This rod pushes a seal bar up and also feeds its heater with 25 A at 15 V. Heights are from the underside of the chamber's floor, with the bar down. The bar's 1 mm contact strap, with a 7 mm hole, rests on the rod at +28 mm, and the bar above has a plain socket 6.5 mm across and 15 deep; it must lift off by hand. A drip cap with an 11.9 mm bore is pressed on below the strap. The rod passes a 13 mm guide bore, then carries a piston from −28 to −38 mm with a 10 mm bore, chamfered 0.4 mm at its top end; the piston pushes up with 302 N. An O-ring at −44 mm, in a 10.1 mm hole, seals it over 8 mm of travel. An M6 ring terminal with two nuts, 12 mm in all, goes on below −62 mm. Brine may splash the top. There are two in a machine, so 4,000 a year.

Current and fast turning both favour brass, so the rod is C360 with 8 µm of nickel against brine. Its thinnest section is the 4.6 mm relief beside the M6 thread, where 25 A makes 1.5 A/mm².

The fitted diameters step down from the 12 mm middle, so piston and seal go on from below. The piston's seat is 10.04 mm, 0.04 mm over the bore. That is a heavy press fit, which takes roughly 6 kN to push home at a friction of 0.15, so it needs an arbor press. The 12 mm shoulder above it takes the thrust at about 14 MPa.

Below the piston the rod drops to 9.95 mm. This smooth land runs to −60.5 mm, so the O-ring stays on it through the whole travel, and its tapered end spares the ring during assembly. The M6 tail is 15 mm long for the terminal and its nuts.

At the top a 6 mm tip, 14 mm long, enters the bar's socket loosely. The strap rests on the 12 mm shoulder by weight alone, so the bar lifts off for cleaning.

CAD program (OpenSCAD, mm):

```openscad
// Lift rod. From below: M6 for the cable lug, the sealing land, the piston's seat, and the tip that the bar plugs on.

$fn = 96;

DECK_Z = 310;
TUB_T = 3;  // the floor bears 14 kN
TUB_DEPTH = 88;
FLOOR_UNDER = DECK_Z - TUB_DEPTH - TUB_T;
BAR = [310, 20, 40];
BAR_TOP = 288;
STRAP_T = 1;
BAR_Z = BAR_TOP - BAR[2];
CUP_DEPTH = 38;
PISTON_H = 10;
ROD_D = 12;
ROD_SEAL_D = 9.95;
ROD_PRESS_D = 10.04;
ROD_TAIL = 62;
ROD_THREAD = 15;
ROD_TIP = [6, 14];
PISTON_TOP = CUP_DEPTH - PISTON_H;
ROD_SHOULDER = BAR_Z - STRAP_T - FLOOR_UNDER;

// A round body about z from its (radius, z) outline.
module turned(points) {
    rotate_extrude()
        polygon(points);
}

tail = -ROD_TAIL - ROD_THREAD;
tip = ROD_SHOULDER + ROD_TIP[1];

turned([
    [0, tail],
    [2.2, tail],
    [3, tail + 0.8],
    [3, -ROD_TAIL - 2],
    [2.3, -ROD_TAIL - 2],
    [2.3, -ROD_TAIL],
    [ROD_SEAL_D / 2 - 0.6, -ROD_TAIL],
    [ROD_SEAL_D / 2, 1.5 - ROD_TAIL],
    [ROD_SEAL_D / 2, -CUP_DEPTH - 1],
    [ROD_PRESS_D / 2, -CUP_DEPTH],
    [ROD_PRESS_D / 2, -PISTON_TOP],
    [ROD_D / 2, -PISTON_TOP],
    [ROD_D / 2, ROD_SHOULDER],
    [ROD_TIP[0] / 2, ROD_SHOULDER],
    [ROD_TIP[0] / 2, tip - 1],
    [ROD_TIP[0] / 2 - 1, tip],
    [0, tip],
]);
```
